- Joins the posts of a balance's glass draught shield at the top, guides its three sliding doors and roofs the electronics bay behind.
- Datum: pan axis at bench level; x right, y rearward, z up, in mm.
- Front posts end at z 311; M3 tie rods at (±92.5, -77). Rear posts end at z 308; screws from above at (±78, 110).
- Side doors: 3 mm glass, inner faces at x ±91, tops at z 314; put in from behind.
- Top door: 175 × 182 × 3 mm glass, 2.3 N, y -76 to 106 when shut. It slides rearward and must leave 100 mm clear. Its knob, 11 across, hangs 7 mm below the glass at y -56.
- Chamber wall: front face at y 85.7, top at z 307.2. Front pane: y -79.2 to -76.2, top z 310.2.
- Bay: reaches back to y 134. Its rear panel, 1 mm sheet with the outer face at y 134, spans x ±71.5 and ends at z 312.5, with corners of radius 2.
- Draughts must stay out.
- 3,000 a year.

Grooves, ledges and seats for four posts must agree with each other, so I mould them in one piece of ABS; the volume repays the tool.

The top door slides on ledges beside a 168 × 156 mm opening. Its knob meets the bay's front at y 84, after 84 + 56 - 5.5 = 134.5 mm, which leaves 130 mm clear. The middle of the glass is then at y 149.5, beyond the bay roof's edge at 134, so the door would tip off. Two lips hold it down with 2.3 × 15.5 / 46 = 0.8 N together. The mould's core reaches their undersides through windows below, so no slide is needed.

The side doors' grooves are 3.5 mm wide, with a roof 0.75 mm above the glass. Four ribs a side guide the outer faces, with lead-ins at the rear, where the doors enter.

An apron hangs in front of the chamber wall and laps it by 7 mm, against draughts. M3 inserts take the tie rods.

The part in CadQuery (millimetres):

```python
"""Top frame."""

from math import radians, tan
import cadquery as cq

WALL = 2.5
GLASS = 3
DOOR_X = 91
DOOR_FRONT = -73
DOOR_TOP = 314
DOOR_PLAY = 0.25
TOP_DOOR_W, TOP_DOOR_FRONT, BED = 87.5, -76, 320.5
INSERT_HOLE = 3.8  # for a knurled heat-set M3 insert, 4 across
POST = (86.5, 97, -80.5, -70.5)  # front post, x and y
PANE_Y = -79.2
ROD = (92.5, -77)
POST_TOP = 311
ROD_TOP = 321.5
BAY_X, BAY_FRONT, BAY_KNEE, BAY_REAR_X, BAY_REAR, PORT = 90, 84, 114.5, 74.5, 134, (78, 110)
FRAME_W, FRAME_FRONT, FRAME_REAR, FRAME_R, BEVEL, INNER_BEVEL = 100.5, -84, 108, 1.5, 7, (3, 1.5)
FRAME_LOW, FRAME_STEP, FRAME_EAVE, FRAME_TOP, CAP_D = 308, 314.5, 321, 327, 10.5
DOOR_ROOF, GUIDE_RIBS = DOOR_TOP + 0.75, (-55, -19, 17, 53)
WALL_Y = 85.7
PANEL_W = 71.5
PANEL_Z = (83, 312.5)
PANEL_R = 2


def rect(x0, x1, y0, y1):
    return [(x0, y0), (x1, y0), (x1, y1), (x0, y1)]


def both_sides(half):
    """An outline from its right half."""
    return half + [(-x, y) for x, y in reversed(half)]


def outline_wire(outline, z):
    return cq.Wire.makePolygon([(x, y, z) for x, y in outline], close=True)


def stack(*levels):
    """A ruled loft through (outline, z) levels."""
    return cq.Solid.makeLoft([outline_wire(outline, z) for outline, z in levels], True)


def grown(outline, by):
    """An anticlockwise outline with each side moved outward."""
    normals = [cq.Vector(b[1] - a[1], a[0] - b[0], 0).normalized() for a, b in zip(outline, outline[1:] + outline[:1])]
    moves = [(m + n) * (by / (1 + m.dot(n))) for m, n in zip(normals[-1:] + normals, normals)]
    return [(x + m.x, y + m.y) for (x, y), m in zip(outline, moves)]


def prism(outline, z0, z1, draft=0):
    """An outline drawn at z0 and carried to z1, narrowing by the draft."""
    return stack((outline, z0), (grown(outline, -abs(z1 - z0) * tan(radians(draft))), z1))


def pin(at, d, z0, z1, draft=0):
    """A round boss or hole, d across at z0, narrowing by the draft toward z1."""
    base, up, h = cq.Vector(*at, z0), cq.Vector(0, 0, 1 if z1 > z0 else -1), abs(z1 - z0)
    if draft:
        return cq.Solid.makeCone(d / 2, d / 2 - h * tan(radians(draft)), h, base, up)
    return cq.Solid.makeCylinder(d / 2, h, base, up)


def group(solids):
    """Several solids on one workplane."""
    return cq.Workplane().newObject(solids)


BAY = both_sides([(BAY_X, BAY_FRONT), (BAY_X, BAY_KNEE), (BAY_REAR_X, BAY_REAR)])
BED_W, LIP_X, LIP_Z = TOP_DOOR_W + 0.4, TOP_DOOR_W - 2.2, BED + GLASS + 0.5


def lips(z):
    """Two lips hold the top door down at the rear: their plan, carried up or down from their underside."""
    right = [(BED_W + 0.3, 86.5), (BED_W + 0.3, FRAME_REAR - 0.5), (LIP_X, FRAME_REAR - 0.5), (LIP_X, 92)]
    left = [(-x, y) for x, y in reversed(right)]
    return group([prism(plan, LIP_Z, z, 1 if z > LIP_Z else -1) for plan in (right, left)])


def frame_plan(inset, rear_inset):
    return rect(inset - FRAME_W, FRAME_W - inset, FRAME_FRONT + inset, FRAME_REAR - rear_inset)


def rounded_stack(*levels):
    """A ruled loft through (inset, rear inset, z) levels of the frame's plan, with round corners."""
    plans = [outline_wire(frame_plan(inset, rear_inset), z) for inset, rear_inset, z in levels]
    return cq.Solid.makeLoft([plan.fillet2D(FRAME_R, plan.Vertices()) for plan in plans], True)


def frame_outside():
    run, fall = INNER_BEVEL
    body = (
        cq.Workplane(obj=rounded_stack((0, 0, FRAME_STEP), (0.2, 0.15, FRAME_EAVE), (BEVEL, 0.3, FRAME_TOP)))
        .union(rounded_stack((1.15, 0.15, FRAME_LOW), (1, 0, FRAME_STEP)))
        .union(group([prism(BAY, FRAME_STEP, z, 1) for z in (FRAME_LOW, BED)]))
        .cut(prism(rect(-BED_W, BED_W, TOP_DOOR_FRONT, FRAME_REAR + 5), BED, FRAME_TOP, -1))
        .union(lips(FRAME_TOP))
        .cut(
            stack(
                (rect(-BED_W, BED_W, TOP_DOOR_FRONT + run, BAY_REAR), FRAME_TOP - fall),
                (rect(-BED_W - run, BED_W + run, TOP_DOOR_FRONT, BAY_REAR), FRAME_TOP),
            )
        )
    )
    for s in (-1, 1):  # screw wells with seats for their caps
        at = (s * PORT[0], PORT[1])
        body = body.cut(group([pin(at, CAP_D, BED, BED - 2.5), pin(at, 9, FRAME_LOW + 3, BED - 1, -1)]))
    return body


def make_frame():
    low, ceiling, cheek = FRAME_LOW - 1, BED - WALL, DOOR_X - DOOR_PLAY

    kept = (
        cq.Workplane(obj=prism(rect(-cheek, cheek, PANE_Y + GLASS + 0.25, 120), DOOR_ROOF, low, 1))  # the side doors run along this wall
        .union(prism(rect(-cheek, cheek, PANE_Y + GLASS + 0.25, 120), DOOR_ROOF, ceiling, -1))
        .union(prism(rect(-cheek - 0.15, cheek + 0.15, TOP_DOOR_FRONT - 2.4, 120), ceiling, FRAME_TOP, -1))
        .union(group([prism(rect(x - 0.6, x + 0.6, ROD[1], 120), DOOR_ROOF, FRAME_TOP, -0.6) for x in (-DOOR_X - 2.2, DOOR_X + 2.2)]))  # an unbroken roof over each
        .union(group([prism(rect(-110, 110, y - 0.7, y + 0.7), low, FRAME_TOP, -0.6) for y in GUIDE_RIBS]))  # guide their outer faces
        .union(group([prism(rect(x - 0.7, x + 0.7, FRAME_FRONT, PANE_Y + GLASS + 1), POST_TOP, FRAME_TOP, -0.6) for x in (-50, 50)]))  # hold the front pane down
        .union(group([pin((s * ROD[0], ROD[1]), 7.6, POST_TOP, FRAME_TOP, -0.6) for s in (-1, 1)]))
    )
    room = (
        cq.Workplane(obj=stack((frame_plan(3.2, 2), low), (frame_plan(3.45, 2.25), FRAME_EAVE - 1), (frame_plan(8, 2.4), FRAME_TOP - 2.7)))
        .cut(kept)
        .union(prism(rect(-BED_W - 0.4, BED_W + 0.4, PANE_Y + GLASS + 2.3, BAY_FRONT + 0.2), low, ceiling, 1))
        .union(prism(grown(BAY, -1.8), low, ceiling, 1))
        .cut(group([pin((s * PORT[0], PORT[1]), 13.4, FRAME_LOW, BED, -1) for s in (-1, 1)]))
    )

    notch = (
        cq.Workplane(obj=prism(rect(-PANEL_W - 0.4, PANEL_W + 0.4, BAY_REAR - 2.2, 140), low, PANEL_Z[1] + 0.3, 1))  # for the rear panel
        .edges(">Z")
        .edges("<X or >X")
        .fillet(PANEL_R)
    )
    openings = (
        cq.Workplane(obj=prism(rect(-84, 84, -72, BAY_FRONT), ceiling, BED))  # the opening under the top door
        .union(lips(low))  # windows under the lips
        .union(notch)
    )
    for s in (-1, 1):
        x = s * (DOOR_X + GLASS / 2)
        edge = x + s * (GLASS / 2 + DOOR_PLAY)
        rod = (s * ROD[0], ROD[1])
        openings = (
            openings.union(prism(rect(x - GLASS / 2 - DOOR_PLAY, x + GLASS / 2 + DOOR_PLAY, DOOR_FRONT - 0.2, 120), DOOR_ROOF, low, -1))
            .union(group([prism([(edge, y - 0.4), (edge + 0.9, y + 1), (edge - 0.9, y + 1)], DOOR_ROOF, low, -1) for y in GUIDE_RIBS]))  # lead-ins
            .union(prism(grown(rect(*sorted((s * POST[0], s * POST[1])), *POST[2:]), 0.2), FRAME_LOW, POST_TOP))
            .union(group([pin(rod, INSERT_HOLE, POST_TOP, POST_TOP + 5), pin(rod, 3.4, POST_TOP, ROD_TOP + 0.5, 0.5)]))
            .union(pin((s * PORT[0], PORT[1]), 4.6, low, FRAME_LOW + 3))
        )

    return (
        frame_outside()
        .cut(room)
        .union(prism(rect(-85.6, 85.6, BAY_FRONT + 0.25, WALL_Y - 0.05), FRAME_LOW + 0.5, FRAME_LOW - 8, 0.6))  # apron over the chamber wall
        .cut(openings)
    )


result = make_frame()
```
